Large flat cover for the side of a delivery robot, where luggage trolleys lean and knock. Each robot has a left and a right, 2,000 a year in all; one tool for both would help the cost.

Datum: middle of the opening's outer face; y rearward, z up, depth inward.
- Opening: y = -176 to 175, z = -330.5 to 331.
- The covers above and below are flush, with 3 mm walls. Behind the lower one, a deck's edge lies at depth 7. No screws may show.
- Two brackets near the rear: faces at depth 13, tapping screws at y = 159, z = ±210.
- A steel stay, 44 wide and 3 thick, is taped to the inside at y = -120 from the panel's foot up to z = 311.5, and ties the front edge to the frame. The last 14 mm at each end are only 20 wide.
- Door arms move at depth 9 ahead of y = -57; their screw heads reach out to 7.3. The upper door's arms carry nylon pads at y = -120, with their faces at depth 7, on which the stay may slide when a trolley presses the panel in. Between y = -20 and 145, 35 mm are free up to z = 306; there a roof sheet's edge lies at depth 9.

For one tool to serve both sides, the panel must be the same when turned upside down. So it is symmetrical about its middle height: a tongue at each end, bosses at z = ±210, ribs to match.

It is an ABS moulding of 348 by 659 mm with a 3 mm skin. The tongues are 200 mm wide and 8 long. They lie at depths 3.8 to 6, behind the neighbours' 3 mm walls, and hold top and bottom without a visible screw. The lower one also has the deck's edge behind it, at 7; against a push at the top, the stay and the brackets hold. Two bosses, 13 mm deep, meet the rear brackets from inside.

A flat skin this size would drum and give way under a trolley. Behind the door arms there is room, so a grid of ribs 25 mm deep stands there. Its four upright ribs alone are more than 20 times as stiff as the 150 mm of skin they cover. Further forward only 7 mm is free: two low ribs and the panel's rims end at 6.5, and a flat band between the ribs takes the stay. This part is softer. The stay alone, 640 long, would bend by about 13 mm under 50 N at its middle; skin and grid share the load, but a leaning trolley can still close the 1 mm between the stay and the pads on the door arms. The stay then slides on these.

CAD program (FreeCAD, mm):

```python
"""Side panel. Built about the middle of its outer face, which looks along -y; the same on both sides.
Here x runs rearward, as the brief's y does, and y is the brief's depth."""

import math
import FreeCAD as App
import Part
from FreeCAD import Vector

WALL = 3
DRAFT = 0.6  # degrees
SLOPE = math.tan(math.radians(DRAFT))
HALF_W, HALF_D, CORNER_R = 205, 250, 75
CORNER_Y = HALF_D - CORNER_R
SEAM = 1
LARGE_BOSS = (9, 3.2)
RIB = 2
TONGUE, TONGUE_T, TONGUE_IN, TONGUE_W = 8, 2.2, 3.8, 200  # length, thickness, set back from the skin, width
DECK_Z = 276
PANEL_TOP = 935
PANEL_RIM = 6.5
PANEL_SCREW_DZ = 210
PANEL_GRID, PANEL_GRID_Y, PANEL_GRID_H, PANEL_RIBS = (150, 580), 65, 25, (-152, -58)  # deep ribs behind the door drives, low ones beside them
THICK = 3
FOOT_HOLE = 14
UPRIGHT_HOLE = 26
UPRIGHT, UPRIGHT_AT = 20, (166, 160)
Y = Vector(0, 1, 0)
SIDES = (1, -1)


def across_x(points, half=300):
    """A prism along x through points (y, z)."""
    corners = [Vector(-half, y, z) for y, z in points]
    return Part.Face(Part.makePolygon(corners + corners[:1])).extrude(Vector(2 * half, 0, 0))


def along_z(points, half):
    """A prism along z through points (x, y)."""
    corners = [Vector(x, y, -half) for x, y in points]
    return Part.Face(Part.makePolygon(corners + corners[:1])).extrude(Vector(0, 0, 2 * half))


def grid_rib(x, z, size_x, size_z):
    """A drafted rib standing on the inside of the wall, centred on (x, z)."""
    dx, dz = size_x / 2, size_z / 2
    inset = PANEL_GRID_H * SLOPE
    return Part.makeWedge(
        x - dx, WALL, z - dz, z - dz + inset, x - dx + inset,
        x + dx, WALL + PANEL_GRID_H, z + dz, z + dz - inset, x + dx - inset)


def boss(point, size, height):
    """A drafted screw boss with its face at point, standing on a wall at height below it; and its hole."""
    outside, hole = size
    post = Part.makeCone(outside / 2 + (height + 1) * SLOPE, outside / 2, height + 1, point - Y * (height + 1), Y)
    pin = Part.makeCylinder(hole / 2, height, point - Y * height, Y)
    return post, pin


def tongue(edge, way):
    """The section (depth from the skin, z) of a lip that reaches behind the next cover"""
    back = TONGUE_IN + TONGUE_T
    return [(1, edge), (TONGUE_IN, edge), (TONGUE_IN, edge + way * (TONGUE - 1)), (TONGUE_IN + 1, edge + way * TONGUE), (back, edge + way * TONGUE), (back, edge - way), (1, edge - way * 5)]


length, height = 2 * (CORNER_Y - SEAM), PANEL_TOP - DECK_Z
boss_depth = HALF_W - UPRIGHT_AT[0] - UPRIGHT_HOLE
boss_x = UPRIGHT_AT[1] + UPRIGHT / 2 + THICK - FOOT_HOLE

panel = along_z([(-length / 2 + 0.2, 0), (length / 2 - 0.2, 0), (length / 2, PANEL_RIM), (-length / 2, PANEL_RIM)], height / 2)
outer_edges = [e for e in panel.Edges if e.CenterOfMass.y < 0.01 and abs(e.CenterOfMass.x) > length / 4]
panel = panel.makeFillet(1.5, outer_edges)
panel = panel.cut(along_z([(3 - length / 2, WALL), (length / 2 - 3, WALL), (length / 2 - 2.7, PANEL_RIM), (2.7 - length / 2, PANEL_RIM)], height / 2))

parts = []
for x in PANEL_RIBS:
    parts.append(along_z([(x - RIB / 2, WALL), (x + RIB / 2, WALL), (x + 0.8, PANEL_RIM), (x - 0.8, PANEL_RIM)], height / 2))
for i in range(4):
    parts.append(grid_rib(PANEL_GRID_Y + (i - 1.5) * PANEL_GRID[0] / 3, 0, RIB, PANEL_GRID[1]))
for i in range(3):
    parts.append(grid_rib(PANEL_GRID_Y, (i - 1) * PANEL_GRID[1] / 3, PANEL_GRID[0], RIB))
for way in SIDES:
    parts.append(across_x(tongue(way * height / 2, way), TONGUE_W / 2))

pins = []
for way in SIDES:
    post, pin = boss(Vector(boss_x, boss_depth, way * PANEL_SCREW_DZ), LARGE_BOSS, boss_depth - WALL)
    parts.append(post)
    pins.append(pin)

panel = panel.multiFuse(parts).removeSplitter()
for pin in pins:
    panel = panel.cut(pin)

result = panel
Part.show(result)
```
